The user of a toy quadcopter pulls its battery out by hand, so the soft cell needs a hard box. This is the box without its lid; 100,000 a year. Hull centre is x 0, ground z 0, tail +x; millimetres.

It slides in a bay 20.2 wide on a floor at z 9.3, from the tail to x −12. Its rear follows the tail: x 26.9 at the sides, 28.8 in the middle. The cell is 29 x 17 x 7.5, may be 0.5 over size in length and width, and swells with age. Its front 5 is only 3.3 high, which leaves room for the plug's inner end and the leads above it.

A plug, 5.6 wide and 3.0 high, sits in the front wall at z 16.8, with collars 1.2 apart. An ABS lid closes the box at z 18.4 and is welded on. Part of it, 14 wide from x 15 to the rear, is pressed down about 1 mm at the tail to unlock. The bay's floor is 1.0 thick and has a notch 13 wide from x 17.5 rearward, where the thumb can reach the box.

The lid is ABS and gets welded, so the case is ABS too. It is 19.8 wide at the rim, 0.2 a side in the bay, and tapers slightly below for the mould.

Walls are 1.05 and the floor is 1.0. The cell's room is 8.1 high, which leaves 0.6 for swelling. A bulkhead at x 18.9 closes that room off, and stops the moving part of the lid 0.1 above a new cell. To let the lid down, the bulkhead is cut 0.5 below the rim and the rear wall 1.3, over 14.6 of width.

The front wall has an open notch, so the plug drops in from above and its collars hold it before the lid goes on. Three ribs under the tail, 9 long and 1.0 high, fill the depth of the bay's notch and give the thumb a grip. The gate is on the front wall, since a stub on a flank would rub in the bay.

The part in FreeCAD (millimetres):

```python
"""Battery case."""

import math

import FreeCAD as App
import Part
from FreeCAD import Vector

THIN = 1.0
DRAFT = 0.6
PLAY = 0.1
LEAD_IN = 0.3
TAIL_CORNER = (27.0, 9.5)
TAIL = (28.8, 0)
BELLY, FLOOR = 8.3, 9.3
NOTCH_X = 23.7
CELL_L = 29.0
CELL_T = 7.5
CELL_X = -10.6
PACK_W = 19.8
PACK_FRONT = -12.0
PACK_LOW = FLOOR
PACK_WALL = 1.05
BULKHEAD_X = CELL_X + CELL_L + 0.5
PACK_RIM = PACK_LOW + THIN + CELL_T + 0.6  # with room for the pouch to swell
LATCH_ROOT = 15.0
LATCH_W = 14.0
LATCH_ROOM = (0.5, 1.3)
GRIP_RIB_W = 9.0
GRIP_RIB_XS = (22.0, 24.4, 26.8)
POWER_W = 5.6
POWER_H = 3.0


def block(x0, x1, y0, y1, z0, z1):
    return Part.makeBox(x1 - x0, y1 - y0, z1 - z0, Vector(x0, y0, z0))


def pack_outline(z, inset=0.0, shrink=0.0):
    """The pack from above; its rear wall follows the hull's tail."""
    half, front, corner = PACK_W / 2 - inset, PACK_FRONT + inset, TAIL_CORNER[0] - 0.1 - inset
    tip = TAIL[0] - 1.1 * inset
    tail_r = (half ** 2 + (tip - corner) ** 2) / (2 * (tip - corner))
    tail_x = tip - tail_r

    # the draft moves every wall inwards by the same amount
    half -= shrink
    front += shrink
    tip -= shrink
    corner = tail_x + math.sqrt((tail_r - shrink) ** 2 - half ** 2)
    r = 1.3 - inset - shrink
    k = r * (1 - math.sqrt(0.5))

    return Part.Wire([
        Part.LineSegment(Vector(corner, half, z), Vector(front + r, half, z)).toShape(),
        Part.Arc(Vector(front + r, half, z), Vector(front + k, half - k, z), Vector(front, half - r, z)).toShape(),
        Part.LineSegment(Vector(front, half - r, z), Vector(front, r - half, z)).toShape(),
        Part.Arc(Vector(front, r - half, z), Vector(front + k, k - half, z), Vector(front + r, -half, z)).toShape(),
        Part.LineSegment(Vector(front + r, -half, z), Vector(corner, -half, z)).toShape(),
        Part.Arc(Vector(corner, -half, z), Vector(tip, 0, z), Vector(corner, half, z)).toShape(),
    ])


def drafted_pack(low, inset=0.0):
    """The pack's outline, drawn in by the draft from the rim down to low."""
    shrink = (PACK_RIM - low) * math.tan(math.radians(DRAFT))
    return Part.makeLoft([pack_outline(PACK_RIM, inset), pack_outline(low, inset, shrink)], True, True)


def grip_rib(x):
    r = THIN / 2
    y = GRIP_RIB_W / 2 - r
    outline = Part.Wire([
        Part.LineSegment(Vector(x + r, -y, BELLY), Vector(x + r, y, BELLY)).toShape(),
        Part.Arc(Vector(x + r, y, BELLY), Vector(x, y + r, BELLY), Vector(x - r, y, BELLY)).toShape(),
        Part.LineSegment(Vector(x - r, y, BELLY), Vector(x - r, -y, BELLY)).toShape(),
        Part.Arc(Vector(x - r, -y, BELLY), Vector(x, -y - r, BELLY), Vector(x + r, -y, BELLY)).toShape(),
    ])
    return Part.Face(outline).extrude(Vector(0, 0, PACK_LOW - BELLY))


def make_battery_case():
    case = drafted_pack(PACK_LOW)

    # the cell's room, and another behind the bulkhead
    low = PACK_LOW + THIN
    spread = (PACK_RIM - low) * math.tan(math.radians(DRAFT))
    bulkhead = Part.Face(Part.makePolygon([
        Vector(BULKHEAD_X, -PACK_W / 2, PACK_RIM),
        Vector(BULKHEAD_X + PACK_WALL, -PACK_W / 2, PACK_RIM),
        Vector(BULKHEAD_X + PACK_WALL + spread, -PACK_W / 2, low),
        Vector(BULKHEAD_X - spread, -PACK_W / 2, low),
        Vector(BULKHEAD_X, -PACK_W / 2, PACK_RIM),
    ])).extrude(Vector(0, PACK_W, 0))
    case = case.cut(drafted_pack(low, PACK_WALL).cut(bulkhead))

    # room for the latch to be pressed down, and the notch for the plug
    half = LATCH_W / 2 + LEAD_IN
    for x, room in zip((LATCH_ROOT, NOTCH_X), LATCH_ROOM):
        case = case.cut(block(x, TAIL[0] + 1, -half, half, PACK_RIM - room, PACK_RIM))
    case = case.cut(block(PACK_FRONT - 1, PACK_FRONT + 2, -POWER_W / 2 - PLAY, POWER_W / 2 + PLAY, PACK_RIM - POWER_H - 2 * PLAY, PACK_RIM))

    # ribs by which the thumb draws the pack
    case = case.multiFuse([grip_rib(x) for x in GRIP_RIB_XS])
    return case.removeSplitter()


result = make_battery_case()
Part.show(result)
```
